This is the right-hand wall of an underwater crawler; it joins two decks, a track and the tether's crossbar. Datum: y from mid-length, positive aft; z from the floor.

- Lower deck, 20 thick, underside z 126: M5 screws at z 136, y -205, -115, 96, 130.
- Upper deck, top z 300: M5 at z 290, y ±85, ±200.
- Track: M6 bolts at (±90, 114), (-200, 114), (190, 114), (-200, 155.5), (224, 155.5); a 13 mm nut enters at (-8, 136).
- Crossbar: tenons 22 x 12, 14 long, at (155, 132) and (213, 132); M6 at (184, 132). The tether pulls 500 N up on this side at y 330.
- Vertical thruster, 52 N: four M3 on a 19 square at (15, 284).
- Outer skin, flat against the frame: M5 at (-208, 255), (224, 255).
- Tie: a 4 mm hole at (-217, 112), covered outside by the skin.
- Wash from 95 mm ducts passes at z 229, y -125 to 190.
- Nothing below z 80.
- Fresh and salt water; 40 a year.

The frame should weigh nothing in water and never corrode, so it is milled from 15 mm HDPE plate, just deeper than the 14 mm tenons.

One large window, y -162 to 215 and z 157 to 268, lets the wash out, save the top 3.5 mm of the jets from the ducts' 85 mm bores, about 1.4% of their area, which meets the upper rail. To free that too, the window's top edge must rise to z 272 at y -85 to -15 and 80 to 150, and the skin's windows with it; between these it stays at 268, clear of the thruster's screws. The window leaves a lower rail 55 high, because the tether's load enters there. About the front tenon, the rear one carries 500 × 175 / 58 = 1,500 N, or 5.9 MPa on the 18.3 × 14 mm that the mortise's corner holes leave. At the front mortise's forward edge the rail bends under 500 × 186 = 93 N m, about 13 MPa on the section that the corner holes leave, of the 25 at which HDPE yields; forward of that, deck and track help.

The mortises have 0.3 mm of play. A 4 mm hole at each corner clears the cutter's radius, so square tenons seat.

Heads of the lower deck, thruster and crossbar screws are sunk below the outer face, so the skin lies flat. The crossbar's counterbore is 8 deep and takes a large washer, which spreads the load on the plastic. The nut gets a 15 mm hole.

The part in CadQuery (millimetres):

```python
"""Right side frame. x runs forward from mid-length, so it is minus the brief's y; y is the height above the floor; z runs outward from the inner face."""

import cadquery as cq

CLEAR = {2: 2.4, 3: 3.4, 4: 4.5, 5: 5.5, 6: 6.6, 8: 9}
HEAD_ROOM = {3: 6, 4: 8, 5: 10, 6: 19}  # M6 with a large washer
HALF_LENGTH = 235
FRAME_T = 15
FRAME_BOTTOM, FRAME_TOP, FRAME_CORNER = 102, 300, 25
FRAME_WINDOW = (-162, 215, 157, 268, 10)  # y from, y to, z from, z to, corner
DECK_T = 20
LOWER_Z, UPPER_Z = 126, FRAME_TOP - DECK_T
LOWER_SCREW_Y, LOWER_SCREW_SINK = (-205, -115, 96, 130), 5.5  # under the skin
UPPER_SCREW_Y = (-200, -85, 85, 200)
POST_SCREWS = [(-208, 255), (224, 255)]  # y, z
TIE_HOLE, TIE_HOLE_D = (-217, 112), 4
TRACK_BOLTS = [(-200, 114), (-90, 114), (90, 114), (190, 114), (-200, 155.5), (224, 155.5)]  # y, z
NUT_WINDOW_D = 15
BAR_T = 12
TENON_Y = (155, 213)
TENON_W = 22
TENON_PLAY = 0.3
MORTISE_RELIEF_D = 4
BAR_SINK = 8
FOOT_HOLES = 19
LIFT_Y = 15
LIFT_Z = 284
LIFT_SINK = 3.5
AXIS_Z = 136
ROLLER_Y = -8


def corners(size, y=0):
    return sorted({(sx * size[0] / 2, y + sy * size[1] / 2) for sx in (-1, 1) for sy in (-1, 1)})


def panel(x0, x1, y0, y1, radius):
    return (
        cq.Workplane("XY", origin=((x0 + x1) / 2, (y0 + y1) / 2, 0))
        .rect(abs(x1 - x0), abs(y1 - y0))
        .extrude(FRAME_T)
        .edges("|Z")
        .fillet(radius)
    )


LIFT_SCREWS = [(LIFT_Y + y, LIFT_Z + z) for y, z in corners((FOOT_HOLES, FOOT_HOLES))]
UPPER_SCREWS = [(y, UPPER_Z + DECK_T / 2) for y in UPPER_SCREW_Y]
LOWER_SCREWS = [(y, LOWER_Z + DECK_T / 2) for y in LOWER_SCREW_Y]
BAR_SCREWS = [(sum(TENON_Y) / 2, LOWER_Z + BAR_T / 2)]
MORTISES, MORTISE = [(y, LOWER_Z + BAR_T / 2) for y in TENON_Y], (TENON_W + TENON_PLAY, BAR_T + TENON_PLAY)
MORTISE_CORNERS = [(y + i, j) for y, z in MORTISES for i, j in corners(MORTISE, z)]


def make_left_side_frame():
    return (
        cq.Workplane("XY")
        .center(0, (FRAME_BOTTOM + FRAME_TOP) / 2)
        .rect(2 * HALF_LENGTH, FRAME_TOP - FRAME_BOTTOM)
        .extrude(FRAME_T)
        .edges("|Z")
        .edges("<Y")
        .fillet(FRAME_CORNER)
        .cut(panel(*FRAME_WINDOW))
        .faces(">Z")
        .workplane(origin=(0, 0, FRAME_T))
        .pushPoints(MORTISES)
        .rect(*MORTISE)
        .cutThruAll()
        .pushPoints(MORTISE_CORNERS)
        .hole(MORTISE_RELIEF_D)
        .pushPoints(UPPER_SCREWS)
        .hole(CLEAR[5])
        .pushPoints(TRACK_BOLTS)
        .hole(CLEAR[6])
        .pushPoints([(ROLLER_Y, AXIS_Z)])
        .hole(NUT_WINDOW_D)
        .pushPoints(LOWER_SCREWS)
        .cboreHole(CLEAR[5], HEAD_ROOM[5], LOWER_SCREW_SINK)
        .pushPoints(LIFT_SCREWS)
        .cboreHole(CLEAR[3], HEAD_ROOM[3], LIFT_SINK)
        .pushPoints(BAR_SCREWS)
        .cboreHole(CLEAR[6], HEAD_ROOM[6], BAR_SINK)
        .pushPoints(POST_SCREWS)
        .hole(5)
        .pushPoints([TIE_HOLE])
        .hole(TIE_HOLE_D)
    )


result = make_left_side_frame().mirror("YZ", (0, 0, 0))
```
